We strap each thruster of a school ROV to a PVC pipe of 20 mm outside and 16 mm bore. The 2 mm wall is too thin to hold the strap's screws, so something inside the pipe has to.

The two screws are ST3.5 × 19 tapping screws, 48 mm apart along the pipe. They enter through clearance holes in one wall and reach 11 mm beyond its inner face, of which the last 2.8 mm is point. The pipes are 112 or 124 mm long, with the holes centred on their length. Both ends are open when the part goes in and closed for good afterwards.

Each screw pulls with 30 N in use, and a knock on the thruster can reach 36 N. The pipe is flooded and must drain past the part. 450 a year.

A length of 12 mm PVC rod serves as one long nut for both screws. PVC takes the same cement as the pipe, which holds the rod in place until the screws are in. After that the screws pull it against the wall, so the cement carries little.

Against one side of the 16 mm bore, the rod leaves a gap 4 mm deep on the other for water. The 11 mm of screw ends 1 mm inside the rod's far side, with about 8 mm of full thread engaged. At a cautious 15 MPa in shear, that strips at π × 3.5 × 8 × 15, about 1,300 N.

The pilots are 2.7 mm and 48 mm apart. They are drilled right through, so pins pushed in through the pipe's holes can line the rod up while the cement sets. The rod is sawn to 62 mm, which leaves 7 mm beyond each pilot's centre.

The model, in CadQuery:

```python
"""Backing rod. The nut for both screws of a strap, cemented to the pipe's inner wall while two pins through the holes line it up; the pipe floods past it.
Each screw has 8 mm of full thread in it and strips at 1,300 N; a knock of 36 N on the thruster presses the holes with 5 MPa."""

import cadquery as cq

SCREW_SPAN = 48
PILOT_D = 2.7
BACKING_D = 12
BACKING_L = SCREW_SPAN + 14

pilots = (
    cq.Workplane("YZ")
    .pushPoints([(0, -SCREW_SPAN / 2), (0, SCREW_SPAN / 2)])
    .circle(PILOT_D / 2)
    .extrude(BACKING_D, both=True)
)

rod = cq.Workplane("XY").cylinder(BACKING_L, BACKING_D / 2).cut(pilots)

result = rod
```
